A fork frame needs an outer guard frame that stops stillages from sliding back toward the mast, up to at least 800 mm above the fork heels. It bolts to the outer faces of two uprights, 1,086 mm apart, with M12 bolts at 147, 203, 475 and 531 mm above the heels; at 420 mm a 40 mm collar on the right upright needs 3 mm of float all round. A 40 mm square cross rail at 708 to 748 mm and eight bars above it will be welded in. The frame shifts 100 mm either way between truck legs 1,386 mm apart. Loads lean on it with 3.4 kN, and we need 60 a year.

One strip bent into an upside-down U gives both sides and the top without corner joints. It is laser-cut from 10 mm S235, 70 mm wide, with its bolt holes, and bent twice at 80 mm inside radius.

Its legs fit over the uprights, making it 1,106 mm wide. Shifted fully, it stays 40 mm from a truck leg, or about 32 mm at the bolt heads. The top is 915 mm above the heels.

The strip stands edge-on to the load. If all 3.4 kN press at the top, each leg bends 384 mm above its last bolt: 1.7 x 384 = 653 N m, or 80 MPa.

A 48 mm hole in the right leg clears the collar and leaves only 11 mm each side. Bolts above and below it tie the strip to the upright, which bridges the weak place.

CAD program (CadQuery, mm):

```python
"""Backrest hoop. y points up, with the fork heels at y = 2200; +x is the right side and +z points to the mast."""

import cadquery as cq

CLEAR = {3: 3.4, 4: 4.5, 5: 5.5, 6: 6.6, 8: 9, 10: 11, 12: 13.5, 16: 17.5}

HEEL = 2200
BAR_HALF = 513
STILE_T = 30
SHIFT_Z = HEEL + 420
FLOAT_ROOM = 3
FLOAT_FLANGE = 40
REST_W, REST_T, REST_R, REST_LOW, REST_TOP = 70, 10, 80, HEEL + 83, HEEL + 915
REST_BOLTS_Z = (HEEL + 147, HEEL + 203, HEEL + 475, HEEL + 531)
REST_HALF = BAR_HALF + STILE_T


def arch(half, top, r):
    """A block standing on REST_LOW, with its two upper corners rounded."""
    return (
        cq.Workplane("XY", origin=(0, REST_LOW, 0))
        .box(2 * half, top - REST_LOW, REST_W, centered=(True, False, True))
        .edges("|Z and >Y")
        .fillet(r)
    )


half = REST_HALF + REST_T
hoop = arch(half, REST_TOP, REST_R + REST_T).cut(arch(REST_HALF, REST_TOP - REST_T, REST_R))

bolts = (
    cq.Workplane("YZ")
    .pushPoints([(z, 0) for z in REST_BOLTS_Z])
    .circle(CLEAR[12] / 2)
    .extrude(half, both=True)
)
collar = (
    cq.Workplane("YZ")
    .center(SHIFT_Z, 0)
    .circle((FLOAT_FLANGE + 2 * FLOAT_ROOM + 2) / 2)
    .extrude(half)
)
hoop = hoop.cut(bolts)
hoop = hoop.cut(collar)  # clears the shift rod's collar

result = hoop
```
